Twelve crimp splice protectors, each 30 x 3 x 1.2 mm, must be pushed in by finger and held without rattling in this insert for a fibre cassette, from -40 to 80 °C; 8,000 a year are needed. Taking the middle of the cassette's floor as datum, a 12 mm boss stands at the centre and split posts at y ±13.5, each 3.17 mm over its outer faces in x at the floor, 3.67 mm under its barbs and 3 mm wide in y, with 0.36 mm barbs whose undersides are 4.85 mm up. The cassette's long walls are at y ±44.4 and need a 6 mm fibre lane beside them, the next cassette lies 6.7 mm above the floor, and each fibre makes a half turn from the opposite lane into its protector at a radius of 30 mm or more; the one for the innermost protector starts 40.3 mm from the centre.

The half turn decides the first slot: (40.3 + y) / 2 must reach 30, so y is at least 19.7, and I take 21. Six slots at 3 mm pitch on each side then end at 38.3 mm and leave the lane free. The protectors stand on edge in 1.4 mm slots.

Acetal is springy and creeps little, so it can do the gripping itself. Each rib but the first on each side runs out beyond the 10 mm spine in two leaves, 0.9 mm thick, with a nub that bites 0.3 mm. With 8.3 mm free length, 5.5 mm height and a modulus of 2,700 MPa, a leaf presses with 3 x 2,700 x 0.334 x 0.3 / 8.3³ = 1.4 N. The nubs are coned on top to lead the protector in. The leaves hang clear of the spine, so the mould opens straight.

The eyes are 3.6 mm across at the top, where the posts measure 3.66 mm, which keeps the posts sprung by 0.03 mm a side; they narrow towards the floor, so only the top 0.5 mm of each eye grips. Moulding scatter can use that up; if the first holders sit loose, the cores of the eyes must be ground down to 3.5 mm, for 0.08 mm a side. They are 4.65 mm high, 0.2 mm under the barbs, with mouths flared by 0.4 mm.

The part in CadQuery (millimetres):

```python
"""Splice holder."""

from math import radians, tan
import cadquery as cq

POST_Y = 13.5
HOOK_X = 1.9
HOOK_W = 3
BOSS_D = 12
SPLICES, PROTECTOR_T = 12, 1.2  # crimp protectors of 30 x 3 x 1.2
COMB_Y, COMB_PITCH, SPLICE_W, SPINE_W, SPINE_T, HOLDER_H = 21, 3, 1.4, 10, 1.5, 5.5
SPRING_T, SPRING_X, SPRING_BITE, NUB_R, NUB_H = 0.9, 13.3, 0.3, 0.65, 3.7  # each leaf presses with 1.4 N
EYE, EYE_H, EYE_PLAY = (7, 6.6), 4.65, 0.2
FLARE = 0.4
FLARE_H = 0.7
RIB = COMB_PITCH - SPLICE_W
COMB_YS = [COMB_Y + i * COMB_PITCH for i in range(SPLICES // 2)]
DRAFT = 1
FINE_DRAFT = 0.5
SIGNS = (1, -1)
QUARTERS = [(a, b) for a in SIGNS for b in SIGNS]


def slope(height, degrees):
    return height * tan(radians(degrees))


def rounded(length, width, radius):
    """A rectangle with rounded corners."""
    return cq.Sketch().rect(length, width).vertices().fillet(radius)


def frustum(length, width, height, grow):
    """A drafted block, wider by grow on each side at its foot."""
    return (
        cq.Workplane("XY")
        .rect(length + 2 * grow, width + 2 * grow)
        .workplane(offset=height)
        .rect(length, width)
        .loft(ruled=True)
    )


def holder_eye():
    """The hole that snaps over a split post, whose halves stay sprung against it."""
    length, width = 2 * (HOOK_X - 0.1), HOOK_W + 2 * EYE_PLAY
    eye = frustum(length, width, EYE_H, slope(EYE_H, FINE_DRAFT))
    return eye.union(frustum(length, width, FLARE_H, FLARE))


# Two combs on a spine. Each rib runs out in two leaves, which press a protector against the rib before
ribs = [y + COMB_PITCH / 2 for y in (COMB_Y - COMB_PITCH, *COMB_YS)]
nubs = [(a * SPRING_X, b * (y - SPLICE_W / 2 + PROTECTOR_T - SPRING_BITE + NUB_R)) for y in COMB_YS for a, b in QUARTERS]

holder = (
    cq.Workplane("XY")
    .rect(SPINE_W - 0.4, 2 * ribs[-1])
    .extrude(SPINE_T, taper=FINE_DRAFT)
    .union(
        cq.Workplane("XY")
        .placeSketch(rounded(BOSS_D + 8, 2 * POST_Y + EYE[1], 4))
        .extrude(SPINE_T, taper=FINE_DRAFT)
    )
    .cut(cq.Workplane("XY").circle(BOSS_D / 2 + 0.5).extrude(SPINE_T, taper=-FINE_DRAFT))
)

# the first rib of each comb has no leaves
first_rib = cq.Workplane("XY").rect(SPINE_W, RIB).extrude(HOLDER_H, taper=FINE_DRAFT)

# a rib with its two leaves, seen from the middle of the splice before it
leaf_x, rib_x = SPRING_X + 1, SPINE_W / 2
y0 = SPLICE_W / 2
y1, y2 = y0 + SPRING_T, y0 + RIB
leaves = (
    cq.Workplane("XY")
    .polyline([
        (-leaf_x, y0), (leaf_x, y0), (leaf_x, y1), (rib_x, y1),
        (rib_x, y2), (-rib_x, y2), (-rib_x, y1), (-leaf_x, y1),
    ])
    .close()
    .extrude(HOLDER_H, taper=FINE_DRAFT)
)

for s in SIGNS:
    holder = holder.union(first_rib.translate((0, s * ribs[0], 0)))
    tooth = leaves if s > 0 else leaves.rotate((0, 0, 0), (0, 0, 1), 180)
    for y in COMB_YS:
        holder = holder.union(tooth.translate((0, s * y, 0)))

# coned at the top to lead the protector in
nub = (
    cq.Workplane("XZ")
    .polyline([(0, 0), (NUB_R, 0), (NUB_R - slope(NUB_H, FINE_DRAFT), NUB_H), (0, HOLDER_H)])
    .close()
    .revolve(360, (0, 0, 0), (0, 1, 0))
)
for x, y in nubs:
    holder = holder.union(nub.translate((x, y, 0)))

eye_block = cq.Workplane("XY").placeSketch(rounded(EYE[0], EYE[1] - 0.4, 1)).extrude(EYE_H, taper=DRAFT)
for s in SIGNS:
    holder = holder.union(eye_block.translate((0, s * POST_Y, 0)))
    holder = holder.cut(holder_eye().translate((0, s * POST_Y, 0)))

result = holder
```
